This fitting brings air from a hose into the first bellows of a glove finger, and anchors both in a plastic block. A year's production takes 150,000.

All positions are along the common axis from the block's front face, Z = 0, toward the hose:

- The bellows' neck has a 7.8 mm bore and 9 mm outside diameter. It covers Z = 0 to 4 and will be bonded on.
- A rib of the block stands from Z = 5.2 to 6.5. It has a round seat of 6.9 mm, open to one side through a 6.2 mm throat. The fitting goes in sideways.
- The silicone hose, 7 mm outside and 4 mm bore, is pushed on from the far end after that. A ring will squeeze it between Z = 13.1 and 16.7.
- Keep within 5 mm of the axis.
- Air: -60 to +120 kPa, about 15 cm³/s. The joint mustn't leak.
- The bellows pushes or pulls with up to 16 N, and the rib has to take it both ways.

Three jobs follow one another along the axis. First comes an 8 mm spigot, 4 mm long with a lead-in, over which the 7.8 mm neck is stretched and bonded. Then a 6.8 mm waist, 1.5 mm long, snaps through the throat onto the 1.3 mm rib. Flanges of 9 mm on both sides carry push and pull, with 0.1 mm of play each way.

The barb is 8 mm long. Its crest of 4.8 mm stretches the 4 mm hose by a fifth, and the cone beyond it lies where the ring squeezes. The hose stops on the flange.

The bore is 2.2 mm in the barb, which leaves 0.95 mm of wall at the stem and passes 15 cm³/s at only 4 m/s. It widens to 4.5 and 5.7 mm toward the spigot, so that the walls there stay near 1.15 mm.

It is injection moulded in ABS, which bonds well. The mould parts along the axis to free waist and barb, but one slide forms the whole spigot, so no seam crosses the bond.

The part in CadQuery (millimetres):

```python
"""Inlet nipple."""

import cadquery as cq

NECK_D = 9
NECK_L = 4
RIB_T = 1.3
RIB_PLAY = 0.1
WAIST_D = 6.8
SPIGOT_D, SPIGOT_BORE, WAIST_BORE, FLANGE_T, CROWNING = 8, 5.7, 4.5, 1.1, 0.15  # each neck is stretched 0.2 and bonded over 3.5 of its length
BARB_D, STEM_D, BARB_TIP, BARB_L, BARB_BORE = 4.8, 4.1, 3.6, 8, 2.2  # for 7 x 4 hose


def spigot():
    """A bonded spigot's outline, from its bore and lead-in at z = 0 to its root."""
    r = SPIGOT_D / 2
    return [(SPIGOT_BORE / 2, 0), (r - 0.35, 0), (r - 0.04, 0.5), (r, NECK_L)]


def flange(z, r_before, r_after):
    """The outline of a flange from z on, as wide as a neck."""
    return [(r_before, z), (NECK_D / 2, z), (NECK_D / 2, z + FLANGE_T), (r_after, z + FLANGE_T)]


def barb(z):
    """A barb's outline for the hose, from its shoulder at z upward."""
    return [(STEM_D / 2, z), (STEM_D / 2, z + BARB_L / 2), (BARB_D / 2, z + BARB_L / 2), (STEM_D / 2 + 0.05, z + BARB_L - 0.3), (BARB_TIP / 2, z + BARB_L)]


WAIST_L = RIB_T + 2 * RIB_PLAY
WAIST_AT = NECK_L + FLANGE_T
NIPPLE_HEAD = WAIST_AT + WAIST_L
BARB_AT = NIPPLE_HEAD + FLANGE_T + CROWNING  # the hose stops on the flange


def spigot_bore(z, r):
    """A spigot's bore, from where it has narrowed to r at z back toward its mouth."""
    return [(r, z), (SPIGOT_BORE / 2 - 0.06, z - 1.2)]


bore, waist, head = BARB_BORE / 2, WAIST_D / 2, NIPPLE_HEAD
inside = [(bore + 0.04, BARB_AT + BARB_L), (bore - 0.04, head), (WAIST_BORE / 2, head - 0.2), *spigot_bore(WAIST_AT - 0.3, WAIST_BORE / 2 + 0.02)]
outside = [*spigot()[:-1], *flange(NECK_L, SPIGOT_D / 2, waist), *flange(head, waist, 0)[:-1], *barb(BARB_AT)]

result = cq.Workplane("XZ").polyline(inside + outside).close().revolve(360, (0, 0, 0), (0, 1, 0))
```
